Two joints of a welding robot each end their travel against a pin that stands out of an iron casting. A lug strikes it sideways with up to 94 kN, 11 mm above the casting's face, if the loaded arm runs on at full speed. The pin may bend in such a blow but must not break off. Each casting offers a boss 50 mm across, in which a socket 32 mm deep can be bored to suit the pin. Above the face there is 20 mm of height. A buffer sleeve with a 3 mm wall is bonded over the pin, and together they may be up to 35 mm across before travel is lost. The pins stand in a dusty welding shop, and 800 are needed a year.

Bending at the casting's face decides the diameter. The moment is 94,000 N x 11 mm = 1.03 million N mm. On a 25 mm pin that gives about 680 MPa; on a 22 mm pin it would be about 990.

I choose 42CrMo4, quenched and tempered, which yields at 750 MPa. It stays tough and is not hardened further, because a hard pin could snap where this one bends. The margin to yield is only a tenth, so the pin is changed after a full-speed blow.

The shape is a cylinder turned from bar, 50 mm long, with a thread in its outer end: 32 mm in the socket and 18 mm to carry the buffer. It is 24.96 mm across, which leaves 0.02 mm all round for retaining compound in a 25 mm bore. Chamfers of 1 mm guide it in. Over the buffer it measures 31 mm. The surface is blackened against rust.

The thread is there so that the pin can be changed: it is bonded 32 mm deep, and a plain end would give a puller no hold. It is M10 and 12 mm deep, so that a screw can draw the pin once heat has softened the compound. The hole is drilled 16 mm deep and its point ends 0.5 mm short of the casting's face, which keeps the section there whole. To leave its socket the pin needs 50 mm above the face, where there are 20, so the joint is first turned clear of it or, where that can't be done, taken apart.

The part in build123d (millimetres):

```python
"""Main stop pin."""

from typing import NamedTuple
from build123d import *

class Stop(NamedTuple):
    """A stop's pin: diameter, length in its socket, and length that carries the pad."""
    d: float
    sunk: float
    out: float


MAIN_STOP = Stop(25, 32, 18)


def stepped(*steps):
    """The outline (radius, z) of a shaft or bore: z at one end, then a diameter and the z at which it ends, and so on."""
    return [(d / 2, z) for d, start, end in zip(steps[1::2], steps[::2], steps[2::2]) for z in (start, end)]


def eased(profile, size):
    """The outline with a chamfer at both ends; a negative size opens a bore's mouths."""
    (r0, z0), *middle, (r1, z1) = profile
    return [(r0 - size, z0), (r0, z0 + abs(size)), *middle, (r1, z1 - abs(size)), (r1 - size, z1)]


class Turning(NamedTuple):
    outside: list
    bore: list = None


def turning(outside, bore=None, edge=0.3):
    return Turning(eased(stepped(*outside), edge), bore and eased(stepped(outside[0], *bore, outside[-1]), -edge))


BOND_GAP = 0.02
MAIN_STOP_PIN = turning((-MAIN_STOP.sunk, MAIN_STOP.d - 2 * BOND_GAP, MAIN_STOP.out), edge=1)
# M10, 12 deep, to draw the pin by; the drill's point stays above the casting's face, z = 0
PULLING_TAP = [(0, MAIN_STOP.out - 17.5), *stepped(MAIN_STOP.out - 16, 8.5, MAIN_STOP.out - 12, 10, MAIN_STOP.out), (0, MAIN_STOP.out)]


def turned(profile):
    """The solid of a profile (radius, z) about z."""
    with BuildPart() as part:
        with BuildSketch(Plane.XZ):
            Polygon(*profile, align=None)
        revolve(axis=Axis.Z)
    return part.part


def blank(piece):
    (_, start), (_, end) = piece.outside[0], piece.outside[-1]
    return turned(piece.outside + (piece.bore or [(0, start), (0, end)])[::-1])


with BuildPart() as pin:
    add(blank(MAIN_STOP_PIN))
    add(turned(PULLING_TAP), mode=Mode.SUBTRACT)

result = pin.part
```
